Front end of a face-mounted motor: it carries the motor on the driven machine and locates the shaft. 20,000 a year.
- Z runs from the mounting face into the motor.
- Machine: pilot 114.3 mm, 4 mm high; four 3/8-16 screws on a 149.2 mm circle at 45°; face within 165 mm.
- Bearing: sealed, 40 mm across, Z 4 to 16, on a 17 mm shaft. A circlip 20.8 mm across turns with the shaft at Z 3 to 4. 415 N sideways; thrust 200 N either way, plus 80 N outward preload.
- A steel plate locks the bearing from behind. Its M8 countersunk screw, 28 mm off the axis at −45°, is driven from the machine side; head 15.8 mm, crown 2 mm. Opposite, the plate has a 4 mm locating hole.
- Shell: starts at Z 25, with a seat 159.3 mm across and 6 mm deep, coaxial with the bearing.
- Four M5 bolts from behind, 73 mm off the axis at 25°, 115°, 205° and 295°, end at Z 9.5.
- 14.5 kg hangs 110 mm behind the face, in dust and splashes.

The motor's weight puts 14.5 × 9.81 × 0.11 = 16 N m on the face, and the bearing must stay in line with the shell. A die casting in A380 gives the bosses, the eight ribs from hub to rim and the 3.5 mm floor in one shot. Bearing seat and 159.22 mm spigot are turned in one chucking, and the mounting face from the spigot.

Outward thrust lands on a shoulder at Z 4, inward thrust on the plate. The hub stops at Z 15.8, so the bearing stands 0.2 mm proud and the plate nips it. A cast peg opposite the screw keeps the plate from turning.

Inside the pilot the face is sunk 2.5 mm below the pilot's front, to keep the screw's 2 mm crown 0.5 mm behind it. That takes a countersink 17.3 mm across, wider than the 15.8 mm head: above its cone an M8 head has an edge up to 0.75 mm high, which would stand out of a 15.8 mm countersink, and the crown could reach 0.75 + 2 − 2.5 = 0.25 mm in front of the pilot. In the wider one the edge sinks flush.

The mounting threads are 19 mm deep, twice their diameter, because aluminium is soft. They and the M5 holes end blind, which keeps dust out. The shaft hole leaves 0.5 mm all round.

The part in FreeCAD (millimetres):

```python
"""Front shield. With stock, the casting before it is machined."""

import FreeCAD as App
import Part
from FreeCAD import Vector
from math import radians, sin, tan

PILOT_R, PILOT_H, PILOT_CHAMFER = 57.15, 4, 0.7
MOUNT_R, MOUNT_ANGLE = 74.6, 45
M5 = (5, 0.8, 4.2)
UNC = (9.525, 1.588, 8)
MOUNT_TAP = (UNC, 19, 22)
BOLT_TAP = (M5, 11.5, 13.5)
SHELL_R = 81.5
SHELL_T = 2
SHELL_Z = 25
SHELL_BORE_R = SHELL_R - SHELL_T
REGISTER_R = SHELL_BORE_R + 0.15
FRONT_R, FACE_R, RECESS_R, RECESS_Z, EDGE_BREAK = 82.5, 82, 53.5, -1.5, 0.4
MOUNT_MOUTH = UNC[0] + 2 * EDGE_BREAK
WALL = 3.5
SPIGOT_R, SPIGOT_L, MOUTH_R, SHIELD_RIBS = REGISTER_R - 0.04, 5, 77.2, 8
HUB_R, SHOULDER_R, SHAFT_HOLE_R, LEAD_IN = 24, 17, 9, 0.7
BOLT_R = 73
BOLT_ANGLE = 25
BOLT_BOSS_Z = 19
LOCK_R = 28
LOCK_ANGLE = -45
LOCK_HOLE = 9
LOCK_HEAD = 17.3  # the countersink takes the 15.8 head with the edge above its cone
SPOT_R, SPOT_DEPTH = 7.5, 0.4  # two shallow cast spots, a quarter turn to each side of the bearing plate's M8 screw
RETAINER_T = 3.42
PEG_R = 2
NIP = 0.2
BEARING_R = 20
BEARING_W = 12
FRONT_BEARING_Z = 4
HUB_Z = FRONT_BEARING_Z + BEARING_W
BORE_R = BEARING_R + 0.006


def outline(*corners):
    """A closed wire through corners (x, y); a third number rounds that corner."""
    points = [Vector(corner[0], corner[1], 0) for corner in corners]
    bends = []
    for i, corner in enumerate(corners):
        p = points[i]
        if len(corner) == 3:
            radius = corner[2]
            back = (points[i - 1] - p).normalize()
            ahead = (points[(i + 1) % len(points)] - p).normalize()
            half = back.getAngle(ahead) / 2
            middle = p + (back + ahead).normalize() * (radius / sin(half) - radius)
            bends.append((p + back * (radius / tan(half)), middle, p + ahead * (radius / tan(half))))
        else:
            bends.append((p, None, p))
    edges = []
    for i, (start, middle, stop) in enumerate(bends):
        edges.append(Part.LineSegment(bends[i - 1][2], start).toShape())
        if middle is not None:
            edges.append(Part.Arc(start, middle, stop).toShape())
    return Part.Wire(edges)


def plate(length, width, corner):
    return [(x * length / 2, y * width / 2, corner) for x, y in ((-1, -1), (1, -1), (1, 1), (-1, 1))]


def turned(*corners):
    """Revolves corners (radius, z) about Z."""
    face = Part.Face(outline(*corners)).rotated(Vector(0, 0, 0), Vector(1, 0, 0), 90)
    return face.revolve(Vector(0, 0, 0), Vector(0, 0, 1), 360)


def move(x, y, z):
    return App.Placement(Vector(x, y, z), App.Rotation())


def turn(angle):
    return App.Placement(Vector(0, 0, 0), App.Rotation(Vector(0, 0, 1), angle))


def ring_of(radius, count, angle, z=0):
    return [turn(angle + 360 / count * k) * move(radius, 0, z) for k in range(count)]


def placed(shape, places):
    """A copy of the shape at each place."""
    return [shape.transformed(p.toMatrix()) for p in places]


def post(radius, height, draft=2):
    """A drafted boss that hangs under the origin, where it has that radius."""
    return Part.makeCone(radius + height * tan(radians(draft)), radius, height, Vector(0, 0, -height))


def tapped(thread, depth, drilled, cast=False):
    """A blind tapped hole under the origin, or the cored lead that it is drilled from."""
    major, _, drill = thread
    if cast:
        height = min(drilled, 2.75 * drill)
        return Part.makeCone(drill / 2 - 0.25 - drilled / 30, drill / 2 - 0.25, height, Vector(0, 0, -height))
    return Part.makeCylinder(major / 2, depth, Vector(0, 0, -depth)).fuse([
        Part.makeCylinder(drill / 2, drilled, Vector(0, 0, -drilled)),
        Part.makeCone(0, drill / 2, 0.3 * drill, Vector(0, 0, -drilled - 0.3 * drill)),
    ])


FLIP = App.Placement(Vector(0, 0, 0), App.Rotation(Vector(1, 0, 0), 180))
MOUNT_HOLES = [p * FLIP for p in ring_of(MOUNT_R, 4, MOUNT_ANGLE)]
BOLT_BOSSES = ring_of(BOLT_R, 4, BOLT_ANGLE, BOLT_BOSS_Z)
LOCK = turn(LOCK_ANGLE) * move(LOCK_R, 0, RECESS_Z) * FLIP


def bore_mouth(z, inward, stock):
    """The corners at a bearing seat's mouth: square as cast, with a lead-in as turned."""
    return [(BORE_R - stock, z)] if stock else [(BORE_R + LEAD_IN, z), (BORE_R, z + inward * 2 * LEAD_IN)]


stock = 0

s, floor, hub, end = stock, RECESS_Z + WALL, HUB_Z - NIP, SHELL_Z + SPIGOT_L
hole, c = 0 if s else SHAFT_HOLE_R, EDGE_BREAK
if s:
    lip, rim = [(RECESS_R + (c + s) / 4, -PILOT_H - s)], [(FACE_R, -s), (FRONT_R, SHELL_Z + s)]
else:
    lip, rim = [(RECESS_R, c - PILOT_H), (RECESS_R + c, -PILOT_H)], [(FACE_R - c, 0), (FACE_R, c), (FRONT_R, SHELL_Z - c), (FRONT_R - c, SHELL_Z)]

# bosses and ribs
bosses = placed(post(7.5, SHELL_Z), ring_of(MOUNT_R, 4, MOUNT_ANGLE, SHELL_Z + 1.5))
bosses += placed(post(5.5, BOLT_BOSS_Z - floor), BOLT_BOSSES)

foot, crest = 3.2 / 2, 3.2 / 2 - 10 * tan(radians(3))
section = [(-foot, floor - 1), (foot, floor - 1), (crest, floor + 9), (-crest, floor + 9), (-foot, floor - 1)]
rib = Part.Face(Part.makePolygon([Vector(HUB_R - 1, y, z) for y, z in section]))
rib = rib.extrude(Vector(MOUTH_R - HUB_R + 2, 0, 0))
bosses += placed(rib, ring_of(0, SHIELD_RIBS, 0))

lock, peg = ring_of(LOCK_R, 2, LOCK_ANGLE, hub)
bosses += placed(post(7, HUB_Z), [lock])
spread = HUB_Z * tan(radians(2))
peg_top = outline(*plate(10, 4.5, 1))
peg_foot = outline(*plate(10 + 2 * spread, 4.5 + 2 * spread, 1 + spread)).translated(Vector(0, 0, -HUB_Z))
bosses += placed(Part.makeLoft([peg_top, peg_foot], True, True), [peg])
bosses += placed(post(PEG_R - 0.25, RETAINER_T), [peg * move(0, 0, RETAINER_T)])

inside = Part.makeCylinder(MOUTH_R + 1, 2 * end, Vector(0, 0, -end))
shield = turned(
    (hole, RECESS_Z), (RECESS_R - 0.5, RECESS_Z), *lip,
    (PILOT_R - PILOT_CHAMFER + s, -PILOT_H - s), (PILOT_R + s, PILOT_CHAMFER - PILOT_H - s), (PILOT_R + 1.4 * s, -s),
    *rim, (SPIGOT_R + 1.4 * s, SHELL_Z + s), (SPIGOT_R + s, end - 0.5), (SPIGOT_R - 0.5 + s, end),
    (MOUTH_R, end), (MOUTH_R - 0.9, WALL, 1.5), (RECESS_R, WALL), (RECESS_R - 4, floor), (HUB_R + 0.7, floor, 1.5), (HUB_R, hub + s),
    *bore_mouth(hub + s, -1, s), (BORE_R - 1.8 * s, FRONT_BEARING_Z + s), (SHOULDER_R, FRONT_BEARING_Z + s), (SHOULDER_R - 0.3, floor), (hole, floor))
shield = shield.fuse([boss.common(inside) for boss in bosses]).removeSplitter()

holes = placed(tapped(*MOUNT_TAP, cast=s), [p * move(0, 0, s) for p in MOUNT_HOLES])
if not s:
    holes += placed(post(MOUNT_MOUTH / 2, 2 * c, -45), MOUNT_HOLES)
holes += placed(post(SPOT_R, SPOT_DEPTH, -20), [turn(a) * LOCK for a in (90, -90)])
holes += placed(tapped(*BOLT_TAP, cast=s), BOLT_BOSSES)
if s:
    holes += placed(tapped((0, 0, LOCK_HOLE), 0, HUB_Z, cast=s), [LOCK])
else:
    depth = HUB_Z - RECESS_Z
    screw = Part.makeCylinder(LOCK_HOLE / 2, depth, Vector(0, 0, -depth))
    head = Part.makeCone(0, LOCK_HEAD / 2, LOCK_HEAD / 2, Vector(0, 0, -LOCK_HEAD / 2))
    holes += placed(screw.fuse(head), [LOCK])

result = shield.cut(holes).removeSplitter()
Part.show(result)
```
